The turning outside of a drone's motor: it carries the magnets and drives the propeller at up to 4,500 rpm. Datum: the spacer on the upper bearing, where the bell rests on the shaft; heights upward.

- Shaft: 12.03 mm for a press fit, from 0 to 16 mm, where an 18 mm head begins.
- Magnet ring: 105 mm outside, from -30 to -6 mm, bonded in.
- Coils reach -4 mm. The fixed flange below has its top at -45.5 mm.
- Cooling fins beside the motor stand 57 mm from the axis and rise to -39 mm.
- Propeller hub: seats at 7 mm, has a 24 mm centring bore and is 10 mm thick. Four M4 screws at (±14, ±14).
- Loads: 260 N lift, 9 N m.

The windings need air, and the motor works in rain and mist. 1,200 a year.

Balance decides this piece. Skirt, magnet seat and shaft bore are turned in one chucking from 6061, so they run true to each other. The crown follows in a second.

The bore is 12 mm and 16 mm long. A boss, 23.92 mm outside, gives it that length and also centres the propeller hub. Lift pushes the boss against the shaft's head, so it does not depend on the press fit. Torque goes from the magnets through the crown to the hub's screws.

The magnets sit in a 105.05 mm bore against a step of 102 mm. The skirt is 108 mm outside, which leaves 1.5 mm of wall and 3 mm to the fins. It ends 2 mm above the fixed flange.

The crown is 7 mm thick under the hub, enough for the M4 threads, and slopes down toward the rim. Ten 16 mm holes let air through to the windings and keep 8 mm of metal between them.

The model, in build123d:

```python
"""Motor bell. z = 0 lies 106 mm below the datum."""

from build123d import *

SIDES = (-1, 1)
LEAD_IN = 0.5
BELL_D, Z_BELL, Z_BELL_TOP, BELL_WALL, BELL_TOP_T, BELL_FLAT_D, BELL_DROP = 108, 62.5, 113, 1.5, 7, 54, 4
BELL_VENT_D, BELL_VENT_R, BELL_VENTS = 16, 39, 10
BELL_BOSS_D, Z_BOSS = 24, 122  # lengthens the grip on the shaft and centres the hub
STATOR_H = 20
Z_STATOR = 78
RING_D = BELL_D - 2 * BELL_WALL
RING_H = 24
Z_RING = Z_STATOR + (STATOR_H - RING_H) / 2
SHAFT_D = 12
HUB_PITCH = 28


def outline(points):
    """A face through the points, looking up whichever way they run."""
    area = sum(a[0] * b[1] - a[1] * b[0] for a, b in zip(points, points[1:] + points[:1]))
    return Face(Wire.make_polygon(points if area > 0 else points[::-1]))


def turned(profile):
    """The solid of revolution about z through (diameter, z) points."""
    with BuildPart() as part:
        with BuildSketch(Plane.XZ):
            add(outline([(d / 2, z) for d, z in profile]))
        revolve(axis=Axis.Z)
    return part.part


def square(pitch):
    return [(a * pitch / 2, b * pitch / 2) for a in SIDES for b in SIDES]


Z_CEILING = Z_BELL_TOP - BELL_TOP_T
BELL_INSIDE = [(RING_D + 0.05 + 2 * LEAD_IN, Z_BELL), (RING_D + 0.05, Z_BELL + LEAD_IN), (RING_D + 0.05, Z_RING + RING_H), (RING_D - 3, Z_RING + RING_H), (RING_D - 3, Z_CEILING)]
BELL_CROWN = [(BELL_BOSS_D - 0.08 - 2 * LEAD_IN, Z_BOSS), (BELL_BOSS_D - 0.08, Z_BOSS - LEAD_IN), (BELL_BOSS_D - 0.08, Z_BELL_TOP),
              (BELL_FLAT_D, Z_BELL_TOP), (BELL_D - 3, Z_BELL_TOP - BELL_DROP), (BELL_D, Z_BELL_TOP - BELL_DROP - 1.5)]

with BuildPart() as bell:
    add(turned(BELL_INSIDE + [(SHAFT_D, Z_CEILING), (SHAFT_D, Z_BOSS - LEAD_IN), (SHAFT_D + 2 * LEAD_IN, Z_BOSS)] + BELL_CROWN + [(BELL_D, Z_BELL)]))
    with Locations(*square(HUB_PITCH)):
        Hole(2)
    with PolarLocations(BELL_VENT_R, BELL_VENTS):
        Hole(BELL_VENT_D / 2)

result = bell.part
```
